A 29.92 mm steel spigot passes down through the end of a 60 mm square tubular arm, and a lifting head turns on its upper part. This piece fixes the spigot's foot under the arm. Datum is the spigot's axis on the arm's underside. The spigot ends 6 mm below it. The arm's flat is 48 mm wide and the arm ends 42 mm beyond the axis. It offers two flush M8 threads, 25 mm either side of the axis along the arm; 16 mm washers go under the screw heads. The arm's walls take the bending. What is left is the spigot's weight and 55 N m of twist when the head is run against its stop. It must come off with the spigot for repair. Need: 20 a year.

Twist is the only real load. 55 N m across screws 50 mm apart is 1.1 kN at each, so a plain plate is enough, laser-cut from 8 mm S355.

The outline follows the three holes: a 21 mm radius round the spigot and 11 mm round each screw, joined by straight flanks. That makes it 72 × 42 mm, inside the arm's flat and short of its end. The screw holes are 9 mm, and 5.3 mm of metal stays between each and the centre hole.

The centre hole is 30.3 mm, an easy fit for welding. The spigot stops 2 mm short of the plate's lower face, so the weld lies in that recess and the washers, which come within 2 mm of the hole, sit flat. Spigot and flange then come out as one piece.

The part in build123d (millimetres):

```python
"""Spigot flange. Welded to the spigot's foot and screwed under the arm.
z = 0 is its lower face, on the spigot's axis; the arm's underside lies on z = 8. X runs along the arm."""

import math
from build123d import *

PIN_PLAY = 0.08  # taken off a made pin, whose journal is then held to h7
WELD_PLAY = 0.4  # play of a piece that is welded into a hole
CLEARANCE = {6: 6.6, 8: 9, 10: 11, 12: 13}
SPIGOT_D = 30
FLANGE_SCREWS = (-25, 25)
FLANGE_R, FLANGE_END_R, FLANGE_T = 21, 11, 8


def turned(point, angle):
    """A point of a plane, turned about its origin."""
    c, s = math.cos(math.radians(angle)), math.sin(math.radians(angle))
    return point[0] * c - point[1] * s, point[0] * s + point[1] * c


def tangent(point, r):
    """Where a line from the point touches a circle about the origin, anticlockwise of the point."""
    return turned((r, 0), math.degrees(math.atan2(point[1], point[0]) + math.acos(r / math.hypot(*point))))


reach = FLANGE_SCREWS[1]
x, y = tangent((reach * FLANGE_R / (FLANGE_R - FLANGE_END_R), 0), FLANGE_R)
u, v = reach + x * FLANGE_END_R / FLANGE_R, y * FLANGE_END_R / FLANGE_R
with BuildPart() as flange:
    with BuildSketch():
        with BuildLine():
            for s in (1, -1):
                Line((-s * u, s * v), (-s * x, s * y))
                RadiusArc((-s * x, s * y), (s * x, s * y), FLANGE_R)
                Line((s * x, s * y), (s * u, s * v))
                RadiusArc((s * u, s * v), (s * u, -s * v), FLANGE_END_R)
        make_face()
    extrude(amount=FLANGE_T)
    Hole((SPIGOT_D - PIN_PLAY + WELD_PLAY) / 2)
    with Locations(*[(x, 0) for x in FLANGE_SCREWS]):
        Hole(CLEARANCE[8] / 2)

result = flange.part
```
